The output of a mini servo: driven by a pinion, it turns the horn at up to 185 rpm and stalls at 177 N mm. Heights are from its lower face, on its axis.

- Driver: hardened pinion, module 0.3, 7 teeth, shift +0.4, 4.2 mm away, teeth up to z 2.6. Step down 20:7.
- Cavity: 6.84 mm across, roof at z 2.75.
- Bearing: plain 4.2 mm bore in ABS, z 2.75 to 4.05.
- Horn: standard 28-tooth, 3.9 mm spline; it takes the top 2 mm and an M1.6 screw that enters 2.3 mm. Shaft tip no higher than z 8.
- Below: a position sensor's 1.2 mm shaft, flat 0.45 mm from its centre, reaches up to z 2.25. No lost motion is allowed there. The shaft runs in a bronze bush, z −5.15 to −3.25, and is this part's lower bearing. A gear turns freely on it, up to z −0.05, and takes any push on the horn; the driver's wheel reaches z −0.3.

Greased, −10 to 50 °C. The shop hobs module 0.3 and coarser. 50,000 a year.

Gear, journal and spline must run true to each other, so they are one piece, turned from brass bar. Brass also taps and hobs quickly at this volume, and module 0.3 is within the shop's reach.

The 20-tooth wheel is 6.70 mm across and 2.6 mm wide, all the height there is less 0.15 mm of float above and 0.05 mm below. Stall gives 57 N at the teeth. I estimate 200 to 250 MPa at their roots, against about 310 at yield, so the profile is shifted +0.16 to thicken them.

The journal is 4.17 mm, 0.03 under its bore. Above it an undercut of 3.46 mm lets the shaping tool run out at the foot of the spline. The shaft ends at z 7.05 and is tapped 3 mm deep.

The D socket opens into the screw's drilled hole, so it can be broached right through. It is 0.02 mm over the sensor's shaft, room for retaining compound, which takes out all play. The compound is put in the socket, not on the shaft, so that what is over goes up the hole and not onto the gear below.

CAD program (CadQuery, mm):

```python
"""Output gear. It stands on z = 0; DECK_TOP, TURRET_UNDER, SPLINE_TOP and the names in _Z are heights from the base of the case."""

import math
import cadquery as cq

DECK_TOP = 13.2
TURRET_UNDER = 19.1


class Gear:
    def __init__(self, module, teeth, shift, addendum, backlash=0):
        self.module = module
        self.teeth = teeth
        self.shift = shift
        self.addendum = addendum
        self.backlash = backlash


MAIN_CENTRES = 4.2  # to the driver's axis
PRESSURE_ANGLE = 20
ALPHA = math.radians(PRESSURE_ANGLE)
DEDENDUM = 1.25  # modules
ROOT_ROUND = 0.25  # modules: the height of the arc that closes a gap


def involute(angle):
    return math.tan(angle) - angle


def wheel_for(pinion, teeth, centres, backlash):
    """The wheel whose profile shift makes it mesh with the pinion at these centres."""
    half_sum = (pinion.teeth + teeth) / 2
    working = math.acos(pinion.module * half_sum * math.cos(ALPHA) / centres)
    shifts = half_sum * (involute(working) - involute(ALPHA)) / math.tan(ALPHA)
    return Gear(pinion.module, teeth, round(shifts - pinion.shift, 2), 1, backlash)


def tip_d(gear):
    return gear.module * (gear.teeth + 2 * (gear.shift + gear.addendum))


def root_d(gear):
    return gear.module * (gear.teeth + 2 * (gear.shift - DEDENDUM))


FOURTH_PINION = Gear(0.3, 7, 0.4, 0.9)
OUTPUT_WHEEL = wheel_for(FOURTH_PINION, 20, MAIN_CENTRES, 0.015)  # shifted outward, as brass needs the thick root
PIN_PAD_H = 0.15
END_PLAY = 0.15
WHEEL_GAP = 2 * END_PLAY  # between wheels that overlap
GEAR_CHAMFER = 0.08
SECOND_WHEEL_B = 0.5
THIRD_WHEEL_B = 0.7
FOURTH_WHEEL_B = 0.9
SECOND_Z = DECK_TOP + PIN_PAD_H
THIRD_Z = SECOND_Z + SECOND_WHEEL_B + WHEEL_GAP
FOURTH_Z = THIRD_Z + THIRD_WHEEL_B + WHEEL_GAP
OUTPUT_Z = FOURTH_Z + FOURTH_WHEEL_B + WHEEL_GAP
OUTPUT_WHEEL_B = TURRET_UNDER - END_PLAY - OUTPUT_Z
SPLINE_D = 3.9
SPLINE_TEETH = 28
SPLINE_DEPTH = 0.18
SPLINE_L = 2.7
SPLINE_CHAMFER = 0.25
SPLINE_TOP = 23.4
OUTPUT_L = SPLINE_TOP - OUTPUT_Z
RELIEF_D, RELIEF_L = 3.46, 0.2  # at the spline's foot, where the shaping tool runs out
JOURNAL_BORE = 4.2
JOURNAL_PLAY = 0.03
JOURNAL_D = JOURNAL_BORE - JOURNAL_PLAY
HORN_THREAD_D, HORN_THREAD_PITCH = 1.6, 0.35
HORN_THREAD_L = 3
HORN_DRILL_L = 3.8
HORN_COUNTERSINK_D = 2
POT_SHAFT_D = 1.2
POT_FLAT = 0.45  # from the axis; the output goes down to the flat's end
SOCKET_GLUE = 0.02  # filled with retaining compound, so that the sensor has no lost motion


def polar(radius, angle):
    return radius * math.cos(angle), radius * math.sin(angle)


def tooth_gaps(gear, width):
    """What is taken from a blank to leave the teeth: involute, with round roots, one of them on +x.
    Their outline reaches just past the blank, which gives them their tips."""
    pitch, tip, root = gear.module * gear.teeth / 2, tip_d(gear) / 2 + 0.005, root_d(gear) / 2
    base = pitch * math.cos(ALPHA)
    shoulder = root + ROOT_ROUND * gear.module
    foot = max(base, shoulder)
    thickness = gear.module * (math.pi / 2 + 2 * gear.shift * math.tan(ALPHA)) - gear.backlash
    flank = [(r, thickness / (2 * pitch) + involute(ALPHA) - involute(math.acos(base / r))) for r in (foot, 0.6 * foot + 0.4 * tip, tip)]
    half, step = flank[0][1], 2 * math.pi / gear.teeth
    gaps = cq.Workplane("XY").circle(tip_d(gear) / 2 + 0.5).moveTo(*polar(shoulder, -half))
    for middle in (k * step for k in range(gear.teeth)):
        rise = [polar(r, middle - a) for r, a in flank]
        fall = [polar(r, middle + a) for r, a in reversed(flank)]
        if foot > shoulder:
            gaps = gaps.lineTo(*rise[0])
        gaps = (
            gaps.threePointArc(rise[1], rise[2])
            .threePointArc(polar(tip, middle), fall[0])
            .threePointArc(fall[1], fall[2])
        )
        if foot > shoulder:
            gaps = gaps.lineTo(*polar(shoulder, middle + half))
        gaps = gaps.threePointArc(polar(root, middle + step / 2), polar(shoulder, middle + step - half))
    return gaps.close().extrude(width)


def turned(profile, z=0):
    """A solid of revolution about z, from its (radius, z) corners."""
    return cq.Workplane("XZ", origin=(0, 0, z)).polyline(profile).close().revolve(360, (0, 0, 0), (0, 1, 0))


def spline_points():
    """The 28-tooth, 3.9 mm servo spline."""
    tip, step = SPLINE_D / 2, 2 * math.pi / SPLINE_TEETH
    tooth = [(tip - SPLINE_DEPTH, -0.45), (tip, -0.08), (tip, 0.08), (tip - SPLINE_DEPTH, 0.45)]  # radius, share of the pitch
    return [polar(radius, (k + share) * step) for k in range(SPLINE_TEETH) for radius, share in tooth]


def relief_profile():
    """Undercut between journal and spline, with flanks at 45 degrees."""
    journal, neck, spline, foot = JOURNAL_D / 2, RELIEF_D / 2, SPLINE_D / 2, OUTPUT_L - SPLINE_L
    return [(journal, foot - journal + neck), (neck, foot), (neck, foot + RELIEF_L), (spline, foot + RELIEF_L + spline - neck)]


def output_profile():
    """Outside of the output gear's blank: wheel, journal, undercut, spline."""
    wheel, spline, c = tip_d(OUTPUT_WHEEL) / 2, SPLINE_D / 2, GEAR_CHAMFER
    return [(0, 0), (wheel - c, 0), (wheel, c), (wheel, OUTPUT_WHEEL_B - c), (wheel - c, OUTPUT_WHEEL_B), (JOURNAL_D / 2, OUTPUT_WHEEL_B),
            *relief_profile(), (spline, OUTPUT_L - SPLINE_CHAMFER), (spline - SPLINE_CHAMFER, OUTPUT_L), (0, OUTPUT_L)]


gear = turned(output_profile()).cut(tooth_gaps(OUTPUT_WHEEL, OUTPUT_WHEEL_B))
spline_gaps = (
    cq.Workplane("XY", origin=(0, 0, OUTPUT_L))
    .circle(JOURNAL_D / 2)
    .polyline(spline_points())
    .close()
    .extrude(-SPLINE_L)
)
gear = gear.cut(spline_gaps)

# tapped M1.6 for the horn screw
core = (HORN_THREAD_D - HORN_THREAD_PITCH) / 2
gear = (
    gear.faces(">Z")
    .workplane(origin=(0, 0, OUTPUT_L))
    .cskHole(HORN_THREAD_D, HORN_COUNTERSINK_D, 90, depth=HORN_THREAD_L)
    .cut(turned([(0, 0), (core, 0), (core, -HORN_DRILL_L), (0, -HORN_DRILL_L - core / math.tan(math.radians(59)))], OUTPUT_L))
)

# socket for the potentiometer
socket_r, flat = (POT_SHAFT_D + SOCKET_GLUE) / 2, POT_FLAT + SOCKET_GLUE / 2
half_flat = math.sqrt(socket_r**2 - flat**2)
socket = (
    cq.Workplane("XY")
    .moveTo(flat, -half_flat)
    .lineTo(flat, half_flat)
    .threePointArc((-socket_r, 0), (flat, -half_flat))
    .close()
    .extrude(OUTPUT_L - HORN_THREAD_L)
)

result = gear.cut(socket)
```
